One piece is to carry the motor's torque to a rubber coupling disc and move the cooling air of a vacuum pump. Distances run from the motor shaft's shoulder toward the pump.

- Shaft: 14 mm, ending at 20 mm. A 5 x 5 key from 3.5 to 17.5 mm stands 9 mm from the axis; opposite it is a flat, 6 mm from the axis.
- Rubber disc: 44 mm across, from 22 to 32 mm, with two 8 mm holes on a 25 mm circle. It must stay free to float along the shaft.
- A fixed wall from 15 to 23 mm, with a 95 mm bore, parts the air intake on the motor side from the outlet on the pump side.
- A turning sheet at 32 mm closes the front of the outlet space.

Torque is 3 N m at 1,500 rpm, in air at up to 40 °C. We make 4,000 pumps a year, each with one.

Hub, disc, blades and drive pegs come out of one die in A380, with draft on every standing face; only the rim, bore, keyway and screw hole are machined.

A 3 mm disc, 92 mm across, runs inside the fixed wall with 1.5 mm round it. Eight openings near the hub let intake air through to eight blades on the pump side. These are 10 mm high and start 24 mm from the axis, clear of the rubber disc, and end 1 mm short of the sheet.

Two 8 mm pegs, 10 long, enter the rubber. Each carries 3 / 0.025 = 120 N; acting 5.5 mm from the root, this bends the peg to 13 MPa, low for this alloy. The disc's face stays 1 mm off the rubber, which can therefore float.

The 30 mm hub rests on the shaft's shoulder. An M6 set screw bears on the flat. Keyway and screw hole lie between the pegs, 90° round the axis from them, so that the broach passes clear. The keyway reaches 9.3 mm from the axis, and a peg starts at 12.5 - 4 = 8.5 mm; with the two in line, the broach would shave 0.8 mm off the peg.

CAD program (CadQuery, mm):

```python
"""Fan coupling. z = 0 is the disc's pump-side face, 21 mm from the shaft's shoulder; z runs toward the motor."""

import cadquery as cq

KEY_W = 5
KEYWAY = 9.3
SHAFT_D = 14
PEG_D = 8
PEG_CIRCLE = 25
PEG_DEPTH = 10
FAN_D = 92
FAN_L = 21
FAN_HUB = 30
FAN_SCREW = 16
BLADE_H = 10

PEGS = [(0, -PEG_CIRCLE / 2), (0, PEG_CIRCLE / 2)]
CROSS_PEGS = [(y, x) for x, y in PEGS]


def fan_casting():
    disc = cq.Workplane("XY").circle(FAN_D / 2).extrude(3)
    hub = cq.Workplane("XY").circle(FAN_HUB / 2).extrude(FAN_L, taper=1.5)
    pegs = cq.Workplane("XY").pushPoints(CROSS_PEGS).circle(PEG_D / 2).extrude(-PEG_DEPTH, taper=1.5)
    body = disc.union(hub).union(pegs)

    blade_length = FAN_D / 2 - 1 - 24
    blade_outline = cq.Sketch().rect(blade_length, 3).vertices().fillet(1)
    blade = (
        cq.Workplane("XY", origin=(24 + blade_length / 2, 0, 0))
        .placeSketch(blade_outline)
        .extrude(-BLADE_H, taper=3)
    )
    eye_outline = (
        cq.Sketch()
        .polygon([(22.5, -6.5), (35, -11.5), (35, 11.5), (22.5, 6.5), (22.5, -6.5)])
        .vertices("<X")
        .fillet(2)
        .reset()
        .vertices(">X")
        .fillet(3)
        .reset()
    )
    eye = cq.Workplane("XY").placeSketch(eye_outline).extrude(3, taper=-5)

    for i in range(8):
        body = body.union(blade.rotate((0, 0, 0), (0, 0, 1), 22.5 + 45 * i))
        body = body.cut(eye.rotate((0, 0, 0), (0, 0, 1), 45 * i))
    return body


bore = cq.Workplane("XY").circle(SHAFT_D / 2).extrude(FAN_L)
# Keyway toward +y and screw hole toward -y, between the pegs, so that the broach clears them
keyway = cq.Workplane("XY").box(KEY_W, KEYWAY, FAN_L, centered=(True, False, False))
screw = cq.Workplane("XZ").center(0, FAN_SCREW).circle(6 / 2).extrude(FAN_HUB / 2)

result = fan_casting().cut(bore).cut(keyway).cut(screw)
```
